A soccer robot's battery goes up into a box through a hatch in the lower deck. This door keeps it there and must open without tools.

Lengths run from the hatch's closed end, heights from the deck's underside, sideways from the hatch's centre line:

- Deck: 1.5 mm thick. The hatch is 28 mm wide and 84 mm long, and its far end runs into a larger opening.
- Box: side walls 25 mm apart reach down to the underside. The end walls stop at 3.25 mm.
- Battery: 24 mm wide, 110 g; its base sits at 3 mm, pressed down lightly by foam.
- An M3 threaded insert faces down at a length of 80 mm, 9 mm to one side, height 3 mm.
- The door itself may not hang below the deck.
- Snatching the robot up triples the battery's weight.
- Warm motors stand nearby. Two a year.

With one thread given at the far end, the near end only needs a hook. So the door has a tongue there and one thumb screw at the other end.

The plate is 3 mm thick, which fills the space from the deck's underside to the battery. It is 24.5 mm wide, 0.25 mm clear of each box wall. The tongue is the upper 1.5 mm of the plate and rests on the deck's top with 2.75 mm of overlap. A small chamfer under its tip helps it in. To open, the door slides 3.5 mm toward the far end and drops.

An ear up to 8 mm wide runs on past the plate's far end to the insert, with a 3.4 mm hole for the thumb screw.

Three times the battery's weight is 3.2 N. Over 81 mm that gives 32 N mm, or 0.9 MPa in the plate. PETG stands the motors' warmth, and printing the door on its inner face runs the layers along it.

The model, in build123d:

```python
"""Battery door. Lies flush in the hatch: its tongue rests on the deck, and its ear takes the thumb screw.

The origin is on the floor under the robot's middle. The hatch's closed end lies at y = -30 and its length runs along +y;
its centre line is at x = 11, with the insert on the +x side, and the deck's underside is at z = 7.5.
"""

from build123d import *

M3_CLEAR = 3.4
DECK_T = 1.5
LOWER_Z = 7.5
PACK_AT = (11, 8)
PACK = (24, 72, 35)
PACK_PLAY = 0.5
BOX_WALL = 1.25
BOX_PLAY = 0.25
BOX_ROOM = (PACK[0] + 2 * PACK_PLAY, PACK[1] + 2 * PACK_PLAY)
BOX = (BOX_ROOM[0] + 2 * BOX_WALL, BOX_ROOM[1] + 2 * BOX_WALL)
DOOR_T, DOOR_TONGUE, DOOR_SCREW_AT, DOOR_BOSS_D = 3, 3, (20, 50), 8
CUT = Mode.SUBTRACT

start, end = PACK_AT[1] - BOX[1] / 2, PACK_AT[1] + BOX[1] / 2
width, ear = BOX_ROOM[0] - 2 * BOX_PLAY, DOOR_SCREW_AT[0] - DOOR_BOSS_D / 2
with BuildPart() as door:
    with BuildSketch(Plane.XY.offset(LOWER_Z)):
        with Locations((PACK_AT[0], end)):
            RectangleRounded(width, BOX[1] + DOOR_TONGUE, 1, align=(Align.CENTER, Align.MAX))
        with Locations(DOOR_SCREW_AT):
            Circle(DOOR_BOSS_D / 2)
        with Locations((ear, DOOR_SCREW_AT[1])):
            Rectangle(PACK_AT[0] + width / 2 - ear, DOOR_BOSS_D, align=(Align.MIN, Align.MAX))
        with Locations(DOOR_SCREW_AT):
            Circle(M3_CLEAR / 2, mode=CUT)
    extrude(amount=DOOR_T)
    with Locations((PACK_AT[0], start + BOX_PLAY, LOWER_Z)):
        Box(BOX[0], 2 * DOOR_TONGUE, DECK_T, align=(Align.CENTER, Align.MAX, Align.MIN), mode=CUT)
    chamfer(door.faces().sort_by(Axis.Y)[0].edges().sort_by(Axis.Z)[0], 0.5)

result = door.part
```
